A spectrophotometer's grating also passes unwanted higher orders of light. A small motor therefore brings one of four filters, or an open place, in front of the exit slit. Design the wheel.

Datum: the motor shaft's axis and the front of the wall it comes through, seen from the front.
- **Shaft:** 4.99 mm with a flat, standing 18 mm out of the wall.
- **Light:** crosses 21 mm above the axis, at most 6 mm across.
- **Filters:** round, 12.5 mm, 2 thick, 0.6 g each.
- **Home:** a fixed 3 mm stud stands 4 mm out of the wall, 21 mm left of the axis. The wheel carries a 2 x 6 mm dowel pin that runs against it. The pin must not stand in the light at any of the five places.
- **Room:** the base is 30 mm below the axis. Foam 3 mm thick covers the wall from 23 mm right of the axis.

Stray reflections matter. Quantity: 2,000 a year.

Five places share one circle of 21 mm radius, 72 degrees apart, so each comes to the light in turn. The wheel is round and carries only a few grams of glass. I turn it from aluminium bar, drill it in a jig and anodise it black.

The openings are 10 mm. They pass the 6 mm of light and leave a 1.25 mm rim under each 12.5 mm filter for glue. A 57 mm disc contains the filters with 1.25 mm to spare and clears the base by 1.5 mm. It is 2 mm thick.

A hub 14 mm across and 9 mm long in all gives the 5 mm bore its length and holds an M3 set screw for the shaft's flat.

The pin's seat is 1.98 mm, for a press fit. It lies on the same 21 mm radius as the stud, midway between two openings. At every place the pin's centre is then at least 12.9 mm from the light's, and its outer side, at 22 mm, misses the foam.

CAD program (CadQuery, mm):

```python
"""Filter wheel.

The origin is on the shaft's axis at the disc's rear face, 5 mm in front of the wall.
x points right, y up and z away from the wall.
"""

import cadquery as cq

WHEEL_D = 57
WHEEL_T = 2
WHEEL_HUB = (14, 9)
WHEEL_PITCH = 21
WHEEL_PLACES = 5
WHEEL_PIN = 2
WHEEL_PIN_AT = 18
WHEEL_SCREW_UP = 5.5

# Disc and hub with a common bore
hub = cq.Workplane("XY").circle(WHEEL_HUB[0] / 2).extrude(WHEEL_HUB[1])
bore = cq.Workplane("XY").circle(5 / 2).extrude(WHEEL_HUB[1])
wheel = cq.Workplane("XY").circle(WHEEL_D / 2).extrude(WHEEL_T).union(hub).cut(bore)

# Filter seats and pin hole
seats = (
    cq.Workplane("XY")
    .polarArray(WHEEL_PITCH, 90, 360, WHEEL_PLACES)
    .circle(10 / 2)
    .extrude(WHEEL_T)
)
pin = (
    cq.Workplane("XY")
    .polarArray(WHEEL_PITCH, 180 + WHEEL_PIN_AT, 360, 1)
    .circle((WHEEL_PIN - 0.02) / 2)
    .extrude(WHEEL_T)
)

# Screw hole through one side of the hub
screw = (
    cq.Workplane("ZX", origin=(0, 0, WHEEL_SCREW_UP))
    .circle(3 / 2)
    .extrude(WHEEL_HUB[0] / 2)
)

result = wheel.cut(seats).cut(pin).cut(screw)
```
